This piece carries a welding robot's arm, which turns ±170° on it. Heights are from the pedestal's top; x runs forward from the turning axis.
- Pedestal: four M16 on a 300 square; Ø8 dowels at x ±167, y −166.
- Reducer's fixed face: Ø160 at height 54, eight M10 on Ø130, driven from below. It traps a cable tube's collar, Ø66 by 3.8, bore 52. Spent grease leaves the reducer through this face, by a Ø8 passage at x 0, y 50.
- Turning parts: inside, from height 59 up, out to radius 114, and from height 110 up, out to 142; outside, a dog at radius 158 to 182, from height 101 up; a disc from 143.
- Fixed stop, 80 wide: bears at x 156, two M12 at y ±26, height 80. It takes 7.3 kN at height 106.
- Cable hanger underneath: two M6 at x 112, y ±10, height 36.
- Two cable clips under the deck: an M6 each, at x −126, y −34 and 17, height 38. Earth screw: M6 in the cable box's floor, at x −222, y −42.
- Rear: socket plate, 224 by 125, at x −272; battery lid above it, at height 143.
- A crash tips the arm with 3.9 kN m.
- 200 a year.

A drum, four feet, a deck and a cable box in one stiff piece, 200 times a year, suit sand-cast grey iron, milled at the seats.

The drum's rim has to stand between the turning parts at radius 142 and the dog at 158. At the top it runs from 147.5 to about 154, a wall of 7 mm; draft thickens it to 10 at the deck. The rear box drops to height 98 where the dog passes.

In a crash over one corner, 3.9 kN m over the 424 mm diagonal puts about 9 kN on one foot bolt, so ribs 10 wide tie the feet to the drum. The deck is 10 thick and rises to a boss, where the reducer's screws clamp 14 mm of iron. The tube's seat is 4 deep for a collar of 3.8, so the reducer bears on the deck alone.

The stop lies in a milled slot, which takes the shear off its screws. One core forms the box and the room under the deck, and a bell mouth leads the cables into the tube.

CAD program (build123d, mm):

```python
"""Base."""

import math
from collections import namedtuple
from functools import cache
from build123d import *

Flat = namedtuple("Flat", "note face level top box radius", defaults=[0])  # milled from top down to level; with a radius it has walls
Seat = namedtuple("Seat", "note face level top at d cored mouth", defaults=[0, None])  # a round recess; a fit has a lead-in at its mouth
Holes = namedtuple("Holes", "note face level points d depth tap sink pitch ream cone", defaults=[False, None, None, False, 0])  # sink: a counterbore; with no d, only that. cone: a countersink
Groove = namedtuple("Groove", "note face level at bore")  # for an O-ring of this bore, in a face
Reducer = namedtuple("Reducer", "body length setback flange flange_from flange_to bolts bolt output out_bolts out_bolt bore")
Clip = namedtuple("Clip", "bundle band sheet liner screw")  # a rubber-lined P-clip


def polar(r, angle, at=(0, 0)):
    return at[0] + r * math.cos(math.radians(angle)), at[1] + r * math.sin(math.radians(angle))


def ring(pcd, count, start=0.0, at=(0, 0)):
    return [polar(pcd / 2, start + 360 * k / count, at) for k in range(count)]


def grid(us, vs):
    return [(u, v) for u in us for v in vs]


def rounds(*corners):
    """An outline is a list of circles (u, v, r) that a band runs round anticlockwise; r is negative where it is hollow.
    This gives the circles that fillet a polygon's corners (u, v, r)."""
    circles = []
    for (a, b, c) in zip(corners[-1:] + corners[:-1], corners, corners[1:] + corners[:1]):
        come, go = math.atan2(b[1] - a[1], b[0] - a[0]), math.atan2(c[1] - b[1], c[0] - b[0])
        turn = (go - come + math.pi) % math.tau - math.pi
        r = math.copysign(b[2], turn)
        circles.append((*polar(r / math.cos(turn / 2), math.degrees(come + turn / 2) + 90, b), r))
    return circles


def box_outline(u0, v0, u1, v1, r):
    return rounds((u0, v0, r), (u1, v0, r), (u1, v1, r), (u0, v1, r))


def zero_hole(axis, face, level, at, depth=6):
    """Each axis has one on both sides of its joint. At its zero, a straight edge lies on two pins that are put into them."""
    return Holes(f"for the {axis} zero pin", face, level, [at], ZERO_D, depth, ream=True)


def port(note, face, level, at, depth):
    return Holes(note, face, level, [at], PLUG_D, depth, True, pitch=PLUG_PITCH)


def clip_reach(clip):
    """From the bundle's axis to the screw."""
    return clip.bundle / 2 + CLIP_REACH


DRAFT = 1.1  # cast faces lean by this much
STOCK = 3  # on cast faces that are machined
LEAD_IN = 0.5
ZERO_D = 4
KEY_PLAY = 0.3
DRILL_POINT = 140
PITCH = {3: 0.5, 4: 0.7, 5: 0.8, 6: 1, 8: 1.25, 10: 1.5, 12: 1.75, 16: 2}
CLEARANCE = {3: 3.4, 4: 4.5, 5: 5.5, 6: 6.6, 8: 9, 10: 11, 12: 13.5, 16: 18}
PLUG_D = 10
PLUG_PITCH = 1
J1_REDUCER = Reducer(182, 68, 5, 222, 24, 44, ring(204, 8, 22.5), 10, 160, ring(130, 8, 22.5), 10, 62)
J1_PASSAGE = ((0, 50), 8)  # spent grease leaves through the carrier
FACE_RINGS = {"J1": 150, "J2": 115, "J3": 85}  # bores of the O-rings on the output faces
O_RING_CORD = 2.5
O_RING_GROOVE = (3.3, 2)
J1_CLIP = Clip(28, 15, 1, 1.8, 6)
CLIP_REACH = 9
FOOT_BOLTS = grid((-150, 150), (-150, 150))
CORNER_HOLES = grid((-167, 167), (-166, 166))
DOWEL_D = 8
DRUM_R, DRUM_H, BASE_WALL = 157, 139, 7.5
FOOT = rounds((176, 176, 8), (118, 176, 8), (88, 112, 8), (112, 88, 8), (176, 118, 8))
FOOT_H, FOOT_SEAT, FOOT_RIB_H, FOOT_RIB_W = 21, 19, 56, 10
FOOT_RIB = ((125, 171), (101, 114))  # from the foot's edge to the drum
BOX_X, BOX_HALF, BOX_FLOOR, BOX_TOP = -272, 120, 8, 143
BOX_SIDE = rounds((-290, -10, 1), (-80, -10, 1), (-80, 98, 1), (-190, 98, 12), (-217, 130, 12), (-290, 130, 1))
BOX_HEAD = box_outline(BOX_X - 5, -94, -184, 94, 8)
BOX_ROOM = rounds((-258, BOX_FLOOR, 4), (-140, BOX_FLOOR, 4), (-140, 90, 4), (-194, 90, 8), (-221, 122, 8), (-258, 122, 4))
BOX_MOUTH, BOX_HATCH = box_outline(-100, BOX_FLOOR + 1, 100, 112, 6), box_outline(-254, -76, -201, 76, 6)
DECK_LOW, DECK_TOP, DECK_BOSS_R = 38, 48, 88
J1_FACE_Z = 54
J1_TUBE_COLLAR = (66, 3.8)
J1_TUBE_SEAT = 4  # deeper than the collar, so that the carrier bears on the deck alone; the tube's O-ring keeps it from turning
STOP_X = 156
STOP_FOOT = 40
STOP_Z = (62, 98, 112)
STOP_BOLTS, STOP_PAD, STOP_RIB = grid((-26, 26), [80]), (163, 52), (126, 12)  # the foot lies in a slot of the pad, and ribs back its screws
OUTLET_Z, OUTLET_RIB = 46, box_outline(-10, 70, 10, DRUM_R - 4, 3)
J1_OUTLET = [port("J1 grease outlet", "+Y", DRUM_R, (0, OUTLET_Z), 11), Holes("its passage", "+Y", DRUM_R - 14, [(0, OUTLET_Z)], 8, DRUM_R - 12 - J1_PASSAGE[0][1])]
BASE_ZERO = zero_hole("J1", "+Y", DRUM_R - 2, (0, 125), 9)
CONNECTOR_BOLTS = grid((-105, 105), (14, 66, 118))
LID_BOLTS = grid((-260, -232), (-83, 83))
DRAINS = Holes("drains of the drum; the fixture holds by them", "-Z", DECK_LOW, ring(230, 8, 22.5), 6.6, 12)
EARTH_AT = (-222, -42)
BUNDLE_Y, PAIR_Y, BASE_CLIP_X = -11, 40, -126
HANGER_HALF = 20
HANGER_X, HANGER_TOE, HANGER_SEAT, HANGER_BOLTS = 80, 124, 36, grid([112], (-10, 10))  # its leg stands clear of the twisting leads
HANGER_PAD = (box_outline(94, -27, 131, 27, 12), 33)  # under the deck; the hanger's foot lies in a pocket of it
BASE_CUTS = [
    Flat("mounting face", "-Z", 0, -STOCK, (-282, -182, 182, 182)),
    Seat("seat of the carrier screws", "-Z", DECK_LOW + 2, DECK_LOW, (0, 0), 152, 54),
    Holes("carrier screws", "-Z", DECK_LOW + 2, J1_REDUCER.out_bolts, CLEARANCE[10], 22),
    Holes("foot bolts", "-Z", 0, FOOT_BOLTS, CLEARANCE[16], FOOT_H + 1),
    Holes("dowels", "-Z", 0, CORNER_HOLES, DOWEL_D, FOOT_H + 2, ream=True),
    Holes("earth screw", "-Z", 0, [EARTH_AT], 6, BOX_FLOOR + 3, True),
    Holes("clip screws", "-Z", DECK_LOW, [(BASE_CLIP_X, y - clip_reach(J1_CLIP)) for y in (BUNDLE_Y, PAIR_Y)], J1_CLIP.screw, DECK_TOP - DECK_LOW + 2, True),
    Flat("pocket of the hanger", "-Z", HANGER_SEAT, HANGER_PAD[1], (HANGER_X, -HANGER_HALF - KEY_PLAY, HANGER_TOE + KEY_PLAY, HANGER_HALF + KEY_PLAY), 10),
    Holes("hanger screws", "-Z", HANGER_SEAT, HANGER_BOLTS, 6, DECK_TOP - HANGER_SEAT + 2, True),
    Seat("deck face", "+Z", J1_FACE_Z + 3, J1_FACE_Z + 3 + STOCK, (0, 0), 184, 148),
    Seat("register of the J1 carrier", "+Z", J1_FACE_Z, J1_FACE_Z + 3 + STOCK, (0, 0), J1_REDUCER.output, 54, J1_FACE_Z + 3),
    Seat("seat of the cable tube", "+Z", J1_FACE_Z - J1_TUBE_SEAT, J1_FACE_Z, (0, 0), J1_TUBE_COLLAR[0], 54, J1_FACE_Z),
    Groove("groove of the carrier's O-ring", "+Z", J1_FACE_Z, (0, 0), FACE_RINGS["J1"]),
    Holes("way to the grease outlet", "+Z", J1_FACE_Z, [J1_PASSAGE[0]], 6, J1_FACE_Z - OUTLET_Z),
    *[Seat("spot face", "+Z", FOOT_SEAT, FOOT_H, p, 32) for p in FOOT_BOLTS],
    Flat("seat of the lid", "+Z", BOX_TOP, BOX_TOP + STOCK, (-282, -98, -180, 98)),
    Holes("lid screws", "+Z", BOX_TOP, LID_BOLTS, 5, 9, True),
    Flat("seat of the connector plate", "-X", BOX_X, BOX_X - 6, (-124, -5, 124, 150)),
    Holes("connector plate screws", "-X", BOX_X, CONNECTOR_BOLTS, 5, 9, True),
    Flat("slot of the stop", "+X", STOP_X, STOP_PAD[0], (-STOP_FOOT - KEY_PLAY, STOP_Z[0] - 11, STOP_FOOT + KEY_PLAY, STOP_Z[2] + 1), 10),
    Holes("stop screws", "+X", STOP_X, STOP_BOLTS, 12, 20, True),
]


def way(face):
    return Vector(*[float(face[0] + "1") * (face[1] == a) for a in "XYZ"])


def spot(face, level, at=(0, 0)):
    u, v = at[:2]
    return Vector({"X": (level, u, v), "Y": (u, level, v), "Z": (u, v, level)}[face[-1]])


def facing(face, level, at=(0, 0), spin=0):
    """The place of a piece whose z looks the way of that face."""
    return Plane(spot(face, level, at), (0, 1, 0) if face[1] == "X" else (1, 0, 0), way(face)).location * Rot(0, 0, spin)


def band(circles):
    """The band runs straight from each circle to the next. This gives its arc round each: start, middle, end, and the angle that it turns."""
    runs = [math.degrees(math.atan2(b[1] - a[1], b[0] - a[0]) + math.asin((a[2] - b[2]) / math.dist(a[:2], b[:2]))) for a, b in zip(circles, circles[1:] + circles[:1])]
    turns = [(runs[k] - runs[k - 1]) % 360 if circle[2] > 0 else -((runs[k - 1] - runs[k]) % 360) for k, circle in enumerate(circles)]
    return [(*[polar(circle[2], runs[k - 1] + turns[k] * t - 90, circle) for t in (0, 0.5, 1)], turns[k]) for k, circle in enumerate(circles)]


def contour(circles, inset=0.0, axis="Z", level=0.0):
    circles = [(u, v, r - inset) for u, v, r in circles]
    if len(circles) == 1:
        return Wire.make_circle(circles[0][2], Plane(facing("-Y" if axis == "Y" else "+" + axis, level, circles[0])))
    arcs = [[spot(axis, level, p) for p in arc[:3]] for arc in band(circles)]
    return Wire([edge for arc, after in zip(arcs, arcs[1:] + arcs[:1]) for edge in (Edge.make_three_point_arc(*arc), Edge.make_line(arc[2], after[0]))])


def prism(axis, circles, lo, hi, inset=0.0):
    return Solid.extrude(Face(contour(circles, inset, axis, lo)), spot(axis, hi - lo))


def rod(axis, at, d, lo, hi):
    return prism(axis, [(*at, d / 2)], lo, hi)


def layered(axis, *layers):
    """A body through layers (level, outline, inset), straight from each to the next."""
    return Solid.make_loft([contour(circles, inset, axis, level) for level, circles, inset in layers], ruled=True)


def drafted(axis, circles, lo, hi, parting=0.0, inset=0.0, edge=(0, 0), draft=DRAFT):
    """A cast body that is widest at the parting, or at the end that lies nearest to it; edge rounds its two ends."""
    widest = min(max(parting, lo), hi)
    body = layered(axis, *[(level, circles, inset + abs(level - widest) * math.tan(math.radians(draft))) for level in sorted({lo, widest, hi})])
    for radius, end in zip(edge, (0, -1)):
        if radius:
            body = body.fillet(radius, body.faces().sort_by(Axis((0, 0, 0), spot(axis, 1)))[end].edges())
    return body


def cored(axis, circles, lo, hi, edge=(3, 3)):
    """A room that a core forms: it needs no draft, and its corners are round."""
    return drafted(axis, circles, lo, hi, lo, edge=edge, draft=0)


def edges_at(builder, axis, level):
    """The edges of a piece being built that lie in one level."""
    return [edge for edge in builder.edges() if all(abs(edge.position_at(t).dot(spot(axis, 1)) - level) < 0.01 for t in (0, 0.5, 1))]


def broken(profile):
    """A turned piece's section (r, z), with a chamfer at each corner that has a third number."""
    points = []
    for before, corner, after in zip(profile[-1:] + profile[:-1], profile, profile[1:] + profile[:1]):
        for other in (before, after) if len(corner) > 2 else ():
            share = corner[2] / math.dist(corner[:2], other[:2])
            points.append((corner[0] + (other[0] - corner[0]) * share, corner[1] + (other[1] - corner[1]) * share))
        points += [corner] * (len(corner) == 2)
    return points


def section(profile):
    return Face(Wire.make_polygon([(r, 0, z) for r, z in broken(profile)]))


def spun(profile):
    return Solid.revolve(section(profile), 360, Axis.Z)


def tube(bore, outside, lo, hi, edge=0.0):
    corners = [(bore / 2, lo), (outside / 2, lo), (outside / 2, hi), (bore / 2, hi)]
    return [(*p, edge) if edge and p[0] else p for p in corners]


def drilled_depth(holes):
    return holes.depth + 3 * (holes.pitch or PITCH[holes.d]) if holes.tap else holes.depth


def drill_size(holes):
    return round(holes.d - (holes.pitch or PITCH[holes.d]) + 0.01, 1) if holes.tap else holes.d


def cutters(cuts):
    """What the machines take away for a list of flats, seats, grooves and holes."""
    tools = []
    for cut in cuts:
        axis, sign = cut.face[1], float(cut.face[0] + "1")
        if isinstance(cut, Holes) and not cut.d:
            tools += [spun(tube(0, cut.sink[0], -cut.sink[1], 1)).moved(facing(cut.face, cut.level, p)) for p in cut.points]
        elif isinstance(cut, Holes):
            core, deep = drill_size(cut) / 2, drilled_depth(cut)
            steps = [cut.sink] * bool(cut.sink) + [(cut.d, cut.depth)] + [(2 * core, deep)] * cut.tap
            wall = [p for (d, to), start in zip(steps, [-1, *[to for _, to in steps]]) for p in ((d / 2, -start), (d / 2, -to))]
            if cut.cone:
                wall[:1] = [(cut.cone / 2 + 1, 1), (core, core - cut.cone / 2)]
            tool = spun([(0, 1), *wall, (0, -deep - core / math.tan(math.radians(DRILL_POINT / 2)))])
            tools += [tool.moved(facing(cut.face, cut.level, p)) for p in cut.points]
        elif isinstance(cut, Groove):
            middle, (wide, deep) = cut.bore + O_RING_CORD, O_RING_GROOVE
            tools.append(spun(tube(middle - wide, middle + wide, -deep, 0.5)).moved(facing(cut.face, cut.level, cut.at)))
        elif isinstance(cut, Seat):
            r, high = cut.d / 2, abs(cut.top - cut.level) + 0.5
            wall = [(r, 0), (r, high)]
            if cut.mouth is not None:
                mouth = abs(cut.mouth - cut.level)
                wall = [(r, 0), (r, mouth - LEAD_IN), (r + LEAD_IN + 0.2, mouth + 0.2), (r + LEAD_IN + 0.2, high)]
            tools.append(spun([(0, 0), *wall, (0, high)]).moved(facing(cut.face, cut.level, cut.at)))
        else:
            tools.append(prism(axis, box_outline(*cut.box, cut.radius or 0.5), cut.level, cut.top + sign * 0.5))
    return tools


def machine(cuts):
    """Takes the cuts out of the piece that is being built: faces and seats in their order, then all the holes."""
    for cut in cuts:
        if not isinstance(cut, Holes):
            add(cutters([cut]), mode=Mode.SUBTRACT)
    if holes := cutters([cut for cut in cuts if isinstance(cut, Holes)]):
        add(holes, mode=Mode.SUBTRACT)


@cache
def base_form():
    low = -STOCK
    (x0, y0), (x1, y1) = FOOT_RIB
    with BuildPart() as base:
        add(drafted("Z", [(0, 0, DRUM_R)], low, DRUM_H, low, edge=(0, 2)))
        add(drafted("Z", box_outline(BOX_X - 5.5, -BOX_HALF, -90, BOX_HALF, 8), low, BOX_TOP, low) & prism("Y", BOX_SIDE, -200, 200))  # connector box
        add(drafted("Z", BOX_HEAD, 60, BOX_TOP + STOCK))
        add(drafted("Z", box_outline(135, -STOP_PAD[1], *STOP_PAD, 5), low, STOP_Z[1], low))  # pad of the stop
        foot = drafted("Z", FOOT, low, FOOT_H, low, edge=(0, 2))
        rib = layered("Z", (FOOT_H - 3, [(x0, y0 - 2, FOOT_RIB_W / 2 - 0.5), (x1, y1 - 2, FOOT_RIB_W / 2)], 0), (FOOT_RIB_H, [(x1 + 0.8, y1, 3.5), (x1 - 0.9, y1 - 4, 3.5)], 0))
        with PolarLocations(0, 4):
            add([foot, rib, rib.mirror(Plane((0, 0, 0), z_dir=(1, -1, 0)))])
        with BuildPart(mode=Mode.SUBTRACT) as room:  # room of the reducer, open at the top
            add(drafted("Z", [(0, 0, DRUM_R - BASE_WALL - 2)], DECK_TOP, DRUM_H + 1, DRUM_H + 1))
            add(drafted("Z", [(0, 0, DECK_BOSS_R)], DECK_TOP - 1, J1_FACE_Z + 3 + STOCK, draft=3), mode=Mode.SUBTRACT)
            fillet(edges_at(room, "Z", DECK_TOP), 6)
        add([drafted("Z", box_outline(STOP_RIB[0], y - STOP_RIB[1], DRUM_R - 7, y + STOP_RIB[1], 6), DECK_TOP - 1, z + STOP_RIB[1] + 2) for y, z in STOP_BOLTS])
        add(drafted("Z", OUTLET_RIB, DECK_TOP - 1, J1_FACE_Z + 2))  # the grease outlet runs in this rib
    return base.part


@cache
def base_hollow():
    inner = BOX_HALF - BASE_WALL - 2
    with BuildPart() as hollow:
        add(cored("Y", BOX_ROOM, -inner, inner))
        add(prism("Z", BOX_HATCH, 100, BOX_TOP + 6) & prism("Y", BOX_ROOM[:3] + [(-205, 150, 4), (-254, 150, 4)], -inner, inner))
        add(rod("Z", (0, 0), 2 * DRUM_R - 1, DECK_LOW - 1, 200), mode=Mode.SUBTRACT)
        add(drafted("Z", [(0, 0, DRUM_R - BASE_WALL - 1)], -STOCK - 1, DECK_LOW, -STOCK - 1, edge=(0, 6)))  # the harness runs under the deck
        add(drafted("Z", *HANGER_PAD, DECK_LOW + 1, DECK_LOW + 1, draft=3), mode=Mode.SUBTRACT)
        fillet([edge for edge in edges_at(hollow, "Z", DECK_LOW) if edge.bounding_box().min.X > HANGER_X], 3)
        add(prism("X", box_outline(-70, BOX_FLOOR + 0.5, 70, DECK_LOW - 3, 6), -180, -100))
        add(prism("X", BOX_MOUTH, BOX_X - 7, -250))
        add(spun([(0, DECK_LOW - 1), (42, DECK_LOW - 1), (27, DECK_TOP), (27, J1_FACE_Z + 8), (0, J1_FACE_Z + 8)]))  # a bell mouth leads the cables into the tube
    return hollow.part


form = base_form()
hollow = base_hollow()
cuts = [DRAINS, *BASE_CUTS, *J1_OUTLET, BASE_ZERO]

with BuildPart() as piece:
    add(form)
    add(hollow, mode=Mode.SUBTRACT)
    machine(cuts)

result = piece.part
```
